A cylinder's rod ends in an eye that swings on a pin as a grab opens and shuts. The eye needs a replaceable running surface.

- Eye: bored 42 mm, 48 mm long, 60 mm outside. A grease nipple enters at mid-length.
- Pin: 34.8 mm, hardened and ground steel. It is hard over the eye's whole length.
- Load: 49 kN at peak, always across the pin.
- Motion: about 90° back and forth at each grip, slowly, with grit about.

Grease has to reach the pin however the bush is turned when it is pressed in. The bush must stay put in the eye without screws. 240 a year.

Slow swinging under high pressure in grit calls for a hard surface rather than a soft bearing metal. The bush is turned from 16MnCr5, case hardened and ground: a hard skin over a tough core that stands pressing in.

It fills the eye's 48 mm. Less the grease groove and end chamfers, 42 mm carries, so 49 kN gives 33 MPa on a 35 mm bore. The pin is hard over all of that length too. Hard steel then runs on hard steel, which is why good greasing matters here.

The outside is 42.08 mm, and the 0.08 mm press holds it in the eye.

A groove 5 mm wide runs round the outside at mid-length, under the nipple, and another round the inside. One 3 mm hole joins them, so its position does not matter. The grooves are about 0.7 mm deep and leave 2 mm of wall between them. Half-millimetre chamfers lead the bush into the eye.

The part in build123d (millimetres):

```python
"""Rod bush."""

from build123d import *

EDGE = 1  # lead-in chamfers
RAM_PIN_BORE = 35
EYE_D = 60
ROD_EYE_L = 48
EYE_SEAT = 42
EYE_PRESS = 0.08
GREASE_GROOVE, GREASE_DEPTH, GREASE_HOLE = 5, 0.7, 3


def half_section(*corners):
    """The half section of a round piece, from corners (diameter, z)."""
    with BuildSketch(Plane.XZ) as sketch:
        Polygon(*[(d / 2, z) for d, z in corners], align=None)
    return sketch.sketch


def band(inner, outer, start, length):
    """The half section of a ring or a groove."""
    return half_section((inner, start), (outer, start), (outer, start + length), (inner, start + length))


def end_edges(part):
    levels = part.edges().group_by(Axis.Z)
    return levels[0] + levels[-1]


length = ROD_EYE_L

with BuildPart() as part:
    revolve(band(RAM_PIN_BORE, EYE_SEAT + EYE_PRESS, -length / 2, length), Axis.Z)
    chamfer(end_edges(part), EDGE / 2)
    revolve(band(EYE_SEAT - 2 * GREASE_DEPTH, EYE_D, -GREASE_GROOVE / 2, GREASE_GROOVE), Axis.Z, mode=Mode.SUBTRACT)
    revolve(band(0, RAM_PIN_BORE + 2 * GREASE_DEPTH, -GREASE_GROOVE / 2, GREASE_GROOVE), Axis.Z, mode=Mode.SUBTRACT)
    with BuildSketch(Plane.YZ):
        Circle(GREASE_HOLE / 2)
    extrude(amount=EYE_D, mode=Mode.SUBTRACT)

result = part.part
```
